At the inner end of a drone's folding-arm pivot, a spring needs a fixed ring to push against; 200,000 are needed a year, for outdoor use. The spring is 8.2 mm across outside and 6 mm inside, and pushes with 48 N at rest and about 62 N while the arm swings; from the ring's spring side, the hollow axle steps down from a 5.6 mm shoulder to a 4.4 mm tail, 2 mm long, whose end can be spread outward once the ring is on, and nothing may stand proud of the ring's far face, where wires leave the axle.

This is a plain ring with no side features, so it can be pressed from powder and sintered to shape, with no turning. Stainless powder suits the outdoor use.

The outside is 8.2 mm, the same as the spring, which therefore rests on its full wire. The bore is 4.5 mm: it slips over the 4.4 mm tail and stops on the 5.6 mm shoulder, so spreading the tail can't push the ring along and change the spring's length.

The far face has a 45 degree countersink, 0.4 mm deep. The tail is flared into it and ends flush, with no edge in the wires' way. At 62 N, the flare is sheared over π x 4.5 x 0.4 = 5.7 mm², or 11 MPa. The ring is 2 mm thick, which leaves 1.6 mm of straight bore behind the countersink to keep it square on the tail.

A flat 0.25 mm wide runs round the bore at the countersink's foot. If the countersink ran straight into the bore, the punch that presses it would have a knife edge, which soon chips. With the flat, the mouth is 5.8 mm across instead of 5.3 mm. The flare needn't fill it: spread at 45 degrees to 5.3 mm, the tail bears on the bore's edge, and its sheared height is still the full 0.4 mm.

CAD program (FreeCAD, mm):

```python
"""Pivot collar. z runs along the axle toward the arm: the ring's spring side lies at z = -13.2, its far face, with the countersink, at z = -15.2."""

import FreeCAD as App
import Part
from FreeCAD import Vector

PIVOT_BOSS = 8.2
STUB_END = 4.5
FLARE = 0.4
FOOT_FLAT = 0.25  # round the bore at the countersink's foot, so that the punch has no knife edge
STUB_COLLAR, STUB_TAIL = -13.2, -15.2


def countersink(d, size):
    return Part.makeCone(d / 2 + size, d / 2, size, Vector(0, 0, STUB_TAIL))


base = Vector(0, 0, STUB_TAIL)
collar = Part.makeCylinder(PIVOT_BOSS / 2, STUB_COLLAR - STUB_TAIL, base)
collar = collar.cut(Part.makeCylinder(STUB_END / 2, STUB_COLLAR - STUB_TAIL, base))
collar = collar.cut(countersink(STUB_END + 2 * FOOT_FLAT, FLARE))

result = collar.removeSplitter()
Part.show(result)
```
